We need the removable top cover of a drone's body, 20 a year. Datum: centre line, tilt axis and chord plane. It runs from 970 to 22 mm ahead of the axis and meets the wings at 302 mm each side. The lower shell's rim lies in the chord plane, with half widths of 22 mm at 945 ahead, 88 at 790, 121 at 590, 209 at 350 and 302 at 216. The crown stands 70 mm high at 790, 76 at 590 and 56 at 350.

Leave open a 252 mm radius round the datum for the rotor, a 104 mm circle at 785 for a fan, and a 12 × 6 mm lead passage at 500. Screws enter from above at ±227/241 (2.9 mm), and from inside at ±6/500 (2.2 mm) for a mast. Four more reach feet bonded inside. It carries the mast, about 30 g with its receiver, and air suction, about 300 Pa, in strong sun, and comes off for service.

The cover is large, curved both ways and nearly unloaded: 300 Pa over some 0.225 m² is about 68 N, shared by six screws. That suits a thin formed skin, but the screws alone don't hold its rims: from the nose to the screws at 241 each would be free for some 650 mm. At 590 a strip held only at the crown would bend with 300 Pa × (0.121² + 0.076²) m² / 2 = 3.1 N m per metre, which is 33 MPa in a 0.75 mm wall; the ends help, but the rims would still gape by several millimetres. So I close each joint before flight with outdoor tape 25 mm wide, half on each shell, from 945 to 216. It holds at most 300 Pa × 0.302 m = 91 N per metre, which is 7 kPa of shear on 12.5 mm and little for such tape. It peels off for service, and fresh tape goes on afterwards. At 20 a year one form for vacuum forming is cheap, and ASA keeps its strength in sun. I start from about 0.9 mm sheet, which draws down to a mean of 0.75 mm.

Each cross-section is part of an ellipse, with a low pod on its crown from 790 to 350, and already leans inwards at the rim, so the shell releases from its form. Below the chord plane I add a 5 mm skirt that laps outside the lower shell. It starts 0.3 mm clear and flares by another 0.3 mm, so the cover drops on without scraping and hides the joint.

The rotor cut-out, the fan's circle and the lead slot are routed after forming. The screw holes are drilled square to the surface, 3.2 mm for the body screws and 2.4 mm for the mast's, so that the heads sit flat.

The model, in build123d:

```python
"""Upper shell."""

import functools
import math
from bisect import bisect_right
from build123d import *

GLUE = 0.1  # bond line under formed skins
SEAM_GAP = 0.15  # bond line between an upper and a lower skin
PLY = 3
BODY_ROWS = [  # y, half width, height of the upper half, height of the pod on it, half width of the pod, depth of the lower half
    (-970, 6, 6, 0, 6, 6), (-945, 22, 22, 0, 20, 26), (-900, 46, 43, 0, 40, 52), (-850, 68, 59, 0, 60, 69),
    (-790, 88, 70, 0, 80, 81), (-730, 101, 73, 2, 90, 84), (-660, 109, 66, 10, 96, 74), (-590, 121, 55, 21, 96, 60),
    (-530, 136, 48, 26, 88, 54), (-480, 152, 48, 16, 76, 54), (-420, 175, 53, 1, 66, 57), (-350, 209, 56, 0, 60, 61),
    (-285, 251, 57, 0, 60, 63), (-216, 302, 57, 0, 60, 63), (-170, 341, 56, 0, 60, 63), (-110, 405, 55, 0, 60, 62), (-22, 530, 54, 0, 60, 60)]
NOSE_Y, FORK_Y, ROOT_X = BODY_ROWS[0][0], BODY_ROWS[-1][0], 302
SHELL, COVER_LAP = 0.75, 5  # mean wall; the upper shell is a cover, whose skirt laps over the lower one and is taped to it before flight
CHINE = 5  # each half ellipse starts at this angle, which gives its rim draft
CUTOUT_R = 252
NOSE_FAN_Y = -785
WELL_D = 104
EXIT_D = 86
MAST_Y = -500
MAST_SCREW_X = 6
MAST_SLOT = (12, 6)
SHELL_SCREW = (227, -241)
NOSE_POST_Y = -890
ANTENNA_D = 6
HATCHES = {"front": (-632, 168, 176), "rear": (-341, 150, 158)}  # middle y, width, length
HATCH_R = 20
BULKHEAD_Y = [NOSE_FAN_Y - 55 - PLY, NOSE_FAN_Y + 55, -463, -CUTOUT_R - SHELL - PLY]  # front faces
ARMING = (26, 14, 28)
SWITCH_X = -26
BUTTON_D = 7
SWEEP, ROOT_LE = 27.6, -216
SEAM_X = 905
HINGE_Y = 462
HINGE_GAP = 3
SKIN_END = HINGE_Y - HINGE_GAP / 2
SKIN = 0.6
CLOSING = 5  # toward the hinge both faces are plane, and close at this angle
FOIL = {1: dict(root=44, seam=25, hinge=11, nose=60), -1: dict(root=30, seam=18, hinge=5, nose=66)}  # heights of the crest, and at the hinge; the turn at which the round nose ends
CREST_Y = dict(root=50, seam=255)
NOSE_R = 10 + SKIN  # as tight as the skin is rolled
TIP_ROWS = [  # x, leading edge, trailing edge, share of the seam's thickness
    (SEAM_X, 99, 548, 1), (935, 117, 547, 0.96), (965, 143, 546, 0.89), (995, 183, 545, 0.79), (1025, 243, 544, 0.65),
    (1050, 315, 542, 0.5), (1068, 388, 538, 0.35), (1079, 445, 530, 0.22), (1085, 482, 518, 0.1)]
TIP_EDGE = 1.6
NOSE_LEG_Y = -476
NOSE_SOCKET_D = 18
STEER_LEAD_X, STEER_LEAD_HOLE = 24, 14


def sin(a):
    return math.sin(math.radians(a))


def cos(a):
    return math.cos(math.radians(a))


def tan(a):
    return math.tan(math.radians(a))


def between(a, b, share):
    return tuple(p + (q - p) * share for p, q in zip(a, b))


def faired(rows, s):
    """The row at station s, on smooth curves through the given rows."""
    k = min(max(bisect_right([r[0] for r in rows], s) - 1, 0), len(rows) - 2)
    rate = lambda i: [(b - a) / (rows[i + 1][0] - rows[i][0]) for a, b in zip(rows[i], rows[i + 1])]
    slope = lambda i: [2 * p * q / (p + q) if p * q > 0 else 0 for p, q in zip(rate(max(i - 1, 0)), rate(min(i, len(rows) - 2)))]
    h = rows[k + 1][0] - rows[k][0]
    t = (s - rows[k][0]) / h
    return [(1 + 2 * t) * (1 - t) ** 2 * a + t * (1 - t) ** 2 * h * p + t * t * (3 - 2 * t) * b + t * t * (t - 1) * h * q
            for a, b, p, q in zip(rows[k], rows[k + 1], slope(k), slope(k + 1))]


def body_height(x, y, side):
    """Height of the body's outside over (side 1) or under (side -1) the chord plane."""
    _, half, high, pod, pod_half, deep = faired(BODY_ROWS, y)
    arc = (math.sqrt(1 - (x / half * cos(CHINE)) ** 2) - sin(CHINE)) / (1 - sin(CHINE))
    return high * arc + pod * max(1 - (x / pod_half) ** 2, 0) ** 1.5 if side > 0 else deep * arc


def body_line(y, side):
    half = faired(BODY_ROWS, y)[1]
    across = [-half * cos(CHINE + (180 - 2 * CHINE) * k / 24) / cos(CHINE) for k in range(25)]
    return [(x, body_height(x, y, side)) for x in across]


def leading_edge(x):
    return ROOT_LE + (x - ROOT_X) * tan(SWEEP)


def flat_height(y, side):
    return FOIL[side]["hinge"] + (HINGE_Y - y) * tan(CLOSING)


def foil(where, side, turn):
    """The point of the root's or the seam's section where the surface has turned so far from the leading edge: a round nose, a parabola to the crest, and one behind it."""
    crest, high, nose = CREST_Y[where], FOIL[side][where], FOIL[side]["nose"]
    if turn > 90:
        drop, share = flat_height(crest, side) - high, tan(turn - 90) / tan(CLOSING)
        return crest + 2 * drop * share / tan(CLOSING), high - drop * share ** 2
    swept = NOSE_R / cos(SWEEP)
    centre, reach = leading_edge(ROOT_X if where == "root" else SEAM_X) + swept, math.hypot(swept * cos(turn), NOSE_R * sin(turn))
    run, rise, slope = crest - centre, high - NOSE_R, tan(90 - max(turn, nose))
    knee = rise * tan(nose)
    t = (rise - slope * knee) / (rise + slope * (run - 2 * knee))
    return centre - swept ** 2 * cos(turn) / reach + 2 * t * (1 - t) * knee + t * t * run, NOSE_R ** 2 * sin(turn) / reach + rise * t * (2 - t)


FRONT_TURNS = {side: [90 - math.degrees(math.atan((8 - k) / (8 + 4 * k) / tan(half["nose"]))) for k in range(9)] for side, half in FOIL.items()}
BOW_TURNS = [90 + CLOSING * k / 3 for k in range(4)]


def tip_line(x, side):
    _, nose, tail, share = faired(TIP_ROWS, x)
    seam = [foil("seam", side, turn) for turn in (0, 35, *FRONT_TURNS[side], *BOW_TURNS[1:])]
    seam += [between(seam[-1], (SKIN_END, flat_height(SKIN_END, side)), t) for t in (0.33, 0.67, 1)]
    seam += [between(seam[-1], (TIP_ROWS[0][2], TIP_EDGE), t) for t in (0.35, 0.68, 1)]
    along = [(y - seam[0][0]) / (seam[-1][0] - seam[0][0]) for y, _ in seam]
    edge = [TIP_EDGE * min(u * 8, 1) for u in along]
    return [(nose + (tail - nose) * u, e + (z - e) * share) for u, e, (_, z) in zip(along, edge, seam)]


def inset(line, s, side, depth, thick=0):
    """The points of a section at station s, moved in by depth square to the surface, and further for a square-cut rib that is so thick."""
    here, before, after, points = line(s, side), line(s - 0.5, side), line(s + 0.5, side), []
    for k, (u, z) in enumerate(here):
        a, b = here[max(k - 1, 0)], here[min(k + 1, len(here) - 1)]
        du, dz = ((q - p) / math.dist(a, b) for p, q in zip(a, b))
        slope = abs((after[k][1] - before[k][1]) * du - (after[k][0] - before[k][0]) * dz)
        step = depth * min(math.hypot(1, slope), 3) + slope * thick / 2
        if abs(dz) > 0.25 and step * du > 0.4 * z - 1e-6:  # near the rim it moves in sideways
            points.append((u + (step - 0.4 * z * du) / dz, round(0.6 * z, 6)))
        elif k == len(here) - 1:
            points.append((u, z - step / du))
        else:
            points.append((u + step * dz, z - step * du))
    return [(u, side * z) for u, z in points]


def station(line, s):
    return Plane((0, s, 0), (1, 0, 0), (0, -1, 0)) if line is body_line else Plane.YZ.offset(s)


def curve(points):
    return Edge.make_spline([Vector(*p) for p in points], parameters=list(range(len(points))))


def straights(*points):
    return [Edge.make_line(a, b) for a, b in zip(points, points[1:])]


def skin_face(line, s, side, depth):
    """A face of a formed shell, and the corners of the rims before and after it: the cover's skirt, or a tip's trailing edge. Both have draft."""
    points = inset(line, s, side, depth)
    if line is tip_line:
        points[-1] = (points[-1][0] - depth, points[-1][1])
        return [], points, [(points[-1][0] + 0.2, 0)]
    if side < 0:
        return [], points, []
    flare = line(s, side)[-1][0] - inset(line, s, side, SHELL)[-1][0] + 0.3
    points = [(u + math.copysign(flare, u) * max(1 - min(k, len(points) - 1 - k) / 3, 0) ** 2, z) for k, (u, z) in enumerate(points)]
    return [(points[0][0] - 0.3, -COVER_LAP)], points, [(points[-1][0] + 0.3, -COVER_LAP)]


def skin_section(line, s, side, outer, inner):
    """The cut through a shell that lies between two depths under the surface."""
    (a_start, a, a_end), (b_start, b, b_end) = skin_face(line, s, side, outer), skin_face(line, s, side, inner)
    return station(line, s) * Face(Wire([curve(a), *straights(a[-1], *a_end, *b_end, b[-1]), curve(b), *straights(b[0], *b_start, *a_start, a[0])]))


BODY_STATIONS = [NOSE_Y + (FORK_Y - NOSE_Y) * k / 36 for k in range(37)]


@functools.cache
def body_skin(side, outer=0, inner=SHELL):
    return Solid.make_loft([skin_section(body_line, y, side, outer, inner).outer_wire() for y in BODY_STATIONS])


def on_body(x, y, side):
    """The plane that touches the body's outside there, facing out."""
    h = lambda dx, dy: body_height(x + dx, y + dy, side)
    normal = Vector(h(-0.5, 0) - h(0.5, 0), h(0, -0.5) - h(0, 0.5), side).normalized()
    return Plane((x, y, side * h(0, 0)), Vector(0, 1, 0).cross(normal), normal)


SHELL_SCREWS = [on_body(s * SHELL_SCREW[0], SHELL_SCREW[1], 1) for s in (1, -1)]
MAST_PLANE = on_body(0, MAST_Y, 1)
NOSE_POST_FOOT = on_body(0, NOSE_POST_Y - 4, -1)
MAST_SCREWS = [MAST_PLANE.shift_origin(MAST_PLANE.from_local_coords((s * MAST_SCREW_X, 0))) for s in (1, -1)]
ANTENNA_Y = BULKHEAD_Y[0] - ANTENNA_D / 2 - 0.1
ARMING_Y = BULKHEAD_Y[2] + PLY + ARMING[1] / 2


def shell_openings(side):
    """What is routed out of a shell, seen from above."""
    with BuildSketch() as sketch:
        Circle(CUTOUT_R)
        with Locations((0, NOSE_FAN_Y)):
            Circle((WELL_D if side > 0 else EXIT_D) / 2)
        if side > 0:
            with Locations((0, MAST_Y)):
                SlotOverall(*MAST_SLOT, rotation=90)
        else:
            for y, width, length in HATCHES.values():
                with Locations((0, y)):
                    RectangleRounded(width, length, HATCH_R)
            for x, y, d in (0, NOSE_LEG_Y, NOSE_SOCKET_D - 1), (STEER_LEAD_X, NOSE_LEG_Y, STEER_LEAD_HOLE - 2), (0, ANTENNA_Y, ANTENNA_D), (SWITCH_X, ARMING_Y, BUTTON_D):
                with Locations((x, y)):
                    Circle(d / 2 + 1)
            with Locations((0, ARMING_Y)):
                RectangleRounded(ARMING[0] + 2, ARMING[1] + 2, 3.5)
    return sketch.sketch


def trim(side, xs, ys, past=-SEAM_GAP / 2):
    """Keeps what lies between these limits, and reaches so far past the chord plane."""
    with Locations((xs[0], ys[0], -side * past)):
        Box(xs[1] - xs[0], ys[1] - ys[0], 150, align=(Align.MIN, Align.MIN, Align.MIN if side > 0 else Align.MAX), mode=Mode.INTERSECT)


def shell_holes(side):
    """Planes and diameters of the screws' holes."""
    return [*[(plane, 3.2) for plane in SHELL_SCREWS], *[(plane, 2.4) for plane in MAST_SCREWS]] if side > 0 else [(NOSE_POST_FOOT, 3.2)]


side = 1

skin, openings = body_skin(side), shell_openings(side)
with BuildPart() as part:
    add(skin)
    trim(side, (-ROOT_X, ROOT_X), (NOSE_Y + GLUE, 0), COVER_LAP + 1 if side > 0 else -SEAM_GAP / 2)
    extrude(openings, 150, both=True, mode=Mode.SUBTRACT)
    for plane, d in shell_holes(side):
        with Locations(plane):
            Cylinder(d / 2, 10, mode=Mode.SUBTRACT)

result = part.part
```
